Free-running front wheel for a toy rover on hard floors. A child pushes it on by hand and it must stay on.

Distances run outward from the shoulder of its fixed ABS pin:
- Pin: 6.6 mm across up to 1.8 mm, tapering to 5 mm at 4.8 mm.
- The shoulder is 8.4 mm across. A bevel rounds off the pin's root: 7.2 mm across at the shoulder, down to the pin's 6.6 mm at 0.3 mm.
- Two sprung barbs begin at 7.2 mm, 5.84 mm across when open; the tip ends at 9.4 mm. They can close to pass a 5.2 mm hole.
- The axis is 15 mm above the floor.
- The body reaches out 1.9 mm, from 7 mm above the axis upward.
- The outer face may stand up to 13 mm out.
- Load: 7 N per wheel, from a hand leaning on the toy.
- It should look like a rover's wheel, with spokes and tread.
- 120,000 a year.

The pin's barbs do the fastening, so the wheel needs only a bore that follows the pin and a face for them to catch. The bore is 6.8 mm, narrowing to 5.2, which leaves 0.2 mm of play on both ends of the pin. With 0.25 mm of end play each way, the wheel cannot jam on shoulder or barb. A flared mouth guides it on and clears the bevel at the pin's root.

PP is cheap, tough, and runs dry on the ABS pin. The wheel is injection moulded in two plates, with everything drawn along the axis.

It is 30 mm across and 8.5 wide. The hub is 9.2 mm across and reaches inward to the shoulder. Outside, a deep pocket in the hub gives the barbs room to spring open and keeps their tip below its rim. Five spokes are hollow from behind, so they do not sink, and twenty blocks form the tread.

The model, in build123d:

```python
"""Front wheel.

z points outward along the axis from the rim's inner face, which stands 3.1 mm out from the pin's shoulder.
FRONT_FACE, STUB_TAPER, STUB_SHOULDER and BARB_X count from the rover's middle, 22.4 mm inboard of that shoulder.
"""

from build123d import *

WALL = 1.2
DRAFT = 1
PIVOT_PLAY = 0.2
LEAD_IN = 0.3
WHEEL_R, WHEEL_W = 15, 8.5
FRONT_FACE = 34
TREAD_BLOCKS, TREAD_Z, TREAD_GAP = 20, 3.6, 1
FRONT_HUB_R = 4.6
HUB_FLOOR = 2.6
HUB_TOP = 7.5
WHEEL_SECTION = [(0, HUB_FLOOR), (4.2, HUB_FLOOR), (4.3, HUB_TOP), (5.2, HUB_TOP), (5.3, 3.2), (12.1, 6.8), (12.2, WHEEL_W), (13.3, WHEEL_W), (13.5, 8.1),
                 (13.8, 8.1), (14, WHEEL_W), (14.6, 8.2), (14.7, TREAD_Z), (14.4, TREAD_Z), (14.3, 0), (13.1, 0), (13, 5.8), (4.9, 1.4), (0, 1.4)]
SPOKES, SPOKE_TOP = 5, 6.9
SPOKE = [(4.8, -2.3), (12.6, -1.4), (12.6, 1.4), (4.8, 2.3)]
SPOKE_CORE = [(5.9, -1), (9.6, -0.6), (9.6, 0.6), (5.9, 1)]
SPOKE_CHEVRON = [(7.6, -1.1), (9.2, 0), (7.6, 1.1), (8.1, 0)]
SPOKE_NOTCH = (5.7, 6.6, -0.8, 0.8)
DISH_POCKET = [(7.4, 0), (10.4, -2.3), (10.4, 2.3)]
POCKET_FLOOR = [(6, 3.2), (12, 6.4), (12, 9), (6, 9)]
MARK_DEPTH = 0.3
END_PLAY = 0.25
STUB_D = 5
STUB_ROOT_D = 6.6
STUB_TAPER = (24.2, 27.2)
STUB_SHOULDER = 22.4
BARB_X = 29.6


def level(z):
    """Level plane: x and y."""
    return Plane.XY.offset(z)


def outline(plane, points, radius=0):
    clockwise = sum(a[0] * b[1] - a[1] * b[0] for a, b in zip(points, [*points[1:], points[0]])) < 0
    with BuildSketch(plane) as sketch:
        Polygon(*(points[::-1] if clockwise else points), align=None)
        if radius:
            fillet(sketch.vertices(), radius)
    return sketch.sketch


def discs(plane, centres, diameter):
    with BuildSketch(plane) as sketch:
        with Locations(*centres):
            Circle(diameter / 2)
    return sketch.sketch


def disc(plane, u, v, diameter):
    return discs(plane, [(u, v)], diameter)


def polar(plane, points, count, start=0, radius=0):
    shape = outline(Plane.XY, points, radius)
    with BuildSketch(plane) as sketch:
        with PolarLocations(0, count, start):
            add(shape)
    return sketch.sketch


def wheel_body(hub_length, hub_r):
    with BuildPart() as wheel:
        revolve(outline(Plane.XZ, WHEEL_SECTION), Axis.Z)
        with BuildPart(mode=Mode.SUBTRACT):  # shallow pockets between the spokes
            extrude(polar(level(0), DISH_POCKET, SPOKES, 180 / SPOKES, 0.6), WHEEL_W)
            revolve(outline(Plane.XZ, POCKET_FLOOR), Axis.Z, mode=Mode.INTERSECT)
        with BuildPart():  # spokes, standing on the dish
            extrude(polar(level(SPOKE_TOP), SPOKE, SPOKES), -SPOKE_TOP, taper=-2 * DRAFT)
            revolve(outline(Plane.XZ, [(4.9, 2.2), (12.5, 6.2), (12.5, WHEEL_W), (4.9, WHEEL_W)]), Axis.Z, mode=Mode.INTERSECT)
        extrude(polar(level(SPOKE_TOP - WALL), SPOKE_CORE, SPOKES), -SPOKE_TOP, taper=-DRAFT, mode=Mode.SUBTRACT)
        u0, u1, v0, v1 = SPOKE_NOTCH
        for mark in (SPOKE_CHEVRON, [(u0, v0), (u1, v0), (u1, v1), (u0, v1)]):
            extrude(polar(level(SPOKE_TOP), mark, SPOKES), -MARK_DEPTH, mode=Mode.SUBTRACT)
        with BuildPart():  # tread blocks
            revolve(outline(Plane.XZ, [(14.2, TREAD_Z), (WHEEL_R, TREAD_Z), (WHEEL_R - 0.08, 7.9), (14.2, 8.2)]), Axis.Z)
            gap = [(WHEEL_R - 1, -TREAD_GAP / 2), (WHEEL_R + 1, -TREAD_GAP / 2), (WHEEL_R + 1, TREAD_GAP / 2), (WHEEL_R - 1, TREAD_GAP / 2)]
            extrude(polar(level(TREAD_Z), gap, TREAD_BLOCKS, 180 / TREAD_BLOCKS), WHEEL_W, taper=-DRAFT, mode=Mode.SUBTRACT)
        extrude(disc(level(-hub_length), 0, 0, 2 * hub_r), hub_length + HUB_FLOOR - 0.5, taper=-DRAFT)
    return wheel.part


FRONT_HUB = FRONT_FACE - WHEEL_W - STUB_SHOULDER - END_PLAY

inner_face = FRONT_FACE - WHEEL_W
floor, (start, end) = BARB_X - END_PLAY - inner_face, (x - inner_face + END_PLAY for x in STUB_TAPER)
wide, narrow, mouth = (STUB_ROOT_D + PIVOT_PLAY) / 2, (STUB_D + PIVOT_PLAY) / 2, LEAD_IN + 0.1
with BuildPart() as wheel:
    add(wheel_body(FRONT_HUB, FRONT_HUB_R))
    extrude(disc(level(HUB_FLOOR - 0.5), 0, 0, 2 * FRONT_HUB_R), floor - HUB_FLOOR + 0.5)
    bore = [(0, -FRONT_HUB), (wide + mouth, -FRONT_HUB), (wide, mouth - FRONT_HUB), (wide, start), (narrow, end), (narrow, HUB_TOP), (0, HUB_TOP)]
    revolve(outline(Plane.XZ, bore), Axis.Z, mode=Mode.SUBTRACT)

result = wheel.part
```
